A toy's wheel must be held on its steel axle for good, with no metal left to hurt a child who falls on it.

Zero is the wheel's inner edge; sizes in mm, outward.
- Axle: 2.5 wire whose end reaches 6.8. Its last 6.5 are knurled, 2.7 over the crests. The axle must bottom in the part, since its length sets the wheels' end float.
- Wheel: a hexagon hole, 4.92 across flats at its outer end, up to a seat at 7.8. Above the seat is a round recess, 9 across, open at the wheel's face at 12.
- It is pressed into the wheel first, and then both onto the axle.
- It turns with the wheel and holds it against 90 N outward.
- 400,000 a year, four per toy.

A blind hole answers two needs at once. At 6.8 mm deep it gives the axle a floor to bottom on, and it leaves 1.3 mm of plastic over the steel, even under the dimple in the head.

The part is ABS, injection moulded. Its hole is 2.47 mm, so the knurl's 2.7 mm crests bite into the wall. Spread over the knurl, 90 N is less than 2 MPa of shear. The shank is a hexagon 5 mm across flats, which keys the wheel and leaves about 1.2 mm of wall at the flats.

A round head, 6.6 mm across and 1.5 thick, rests on the wheel's seat and keeps the wheel on, so that hold doesn't depend on the hexagon's press fit. Its top is 2.7 mm below the wheel's face. The mould parts under the head. Both the shank's end and the hole's mouth have 0.3 mm lead-ins for pressing.

The part in build123d (millimetres):

```python
"""Hub plug."""

from functools import cache
from build123d import *

DRAFT = 0.6  # degrees; upright walls lean by it
PLAY = 0.2  # the dimple's radius narrows by it toward the floor
WHEEL_W = 12
HUB_DEPTH = 4.2
PLUG_HEAD_D, PLUG_HEAD_H, DIMPLE_D, DIMPLE_DEPTH = 6.6, 1.5, 2.2, 1.2
PLUG_AF, PLUG_HOLE_DEPTH = 5, 6.8
AXLE_D = 2.5
KNURL_PRESS = 0.03
LEAD_IN = 0.3
Z = Vector(0, 0, 1)


def at_z(z):
    return Plane.XY.offset(z)


def outline(plane, *corners):
    """A polygon; a corner is (u, v), or (u, v, radius) if it is rounded."""
    with BuildSketch(plane) as sketch:
        with BuildLine():
            Polyline(*(corner[:2] for corner in corners), close=True)
        make_face()
        for u, v, *radius in corners:
            if radius and radius[0]:
                fillet(sketch.vertices().sort_by_distance((u, v, 0))[0], radius[0])
    return sketch.sketch.face()


def drafted(face, way, length, angle=DRAFT):
    """The face extruded along way, narrowing by the angle."""
    solid = Solid.extrude(face, way * length)
    walls = [f for f in solid.faces() if abs(f.normal_at().dot(way)) < 0.5]
    return solid.draft(walls, Plane(face.center(), z_dir=way), angle) if angle else solid


def hexagon(z, across):
    with BuildSketch(at_z(z)) as sketch:
        RegularPolygon(across / 2, 6, major_radius=False)
    return sketch.sketch.face()


@cache
def make_hub_plug():
    """In the wheel's coordinates. Its head holds the wheel on; its hexagon shank keys the wheel."""
    seat, hole = WHEEL_W - HUB_DEPTH, (AXLE_D - KNURL_PRESS) / 2
    top, dimple = seat + PLUG_HEAD_H, seat + PLUG_HEAD_H - DIMPLE_DEPTH
    with BuildPart() as plug:
        add(drafted(hexagon(seat, PLUG_AF), -Z, seat))
        chamfer(plug.faces().sort_by(Axis.Z)[0].edges(), LEAD_IN)
        revolve(outline(Plane.XZ, (0, seat), (PLUG_HEAD_D / 2, seat), (PLUG_HEAD_D / 2, top, LEAD_IN), (DIMPLE_D / 2, top), (DIMPLE_D / 2 - PLAY, dimple), (0, dimple)), Axis.Z)
        revolve(outline(Plane.XZ, (0, 0), (hole + LEAD_IN, 0), (hole, LEAD_IN), (hole, PLUG_HOLE_DEPTH), (0, PLUG_HOLE_DEPTH)), Axis.Z, mode=Mode.SUBTRACT)
    return plug.part


result = make_hub_plug()
```
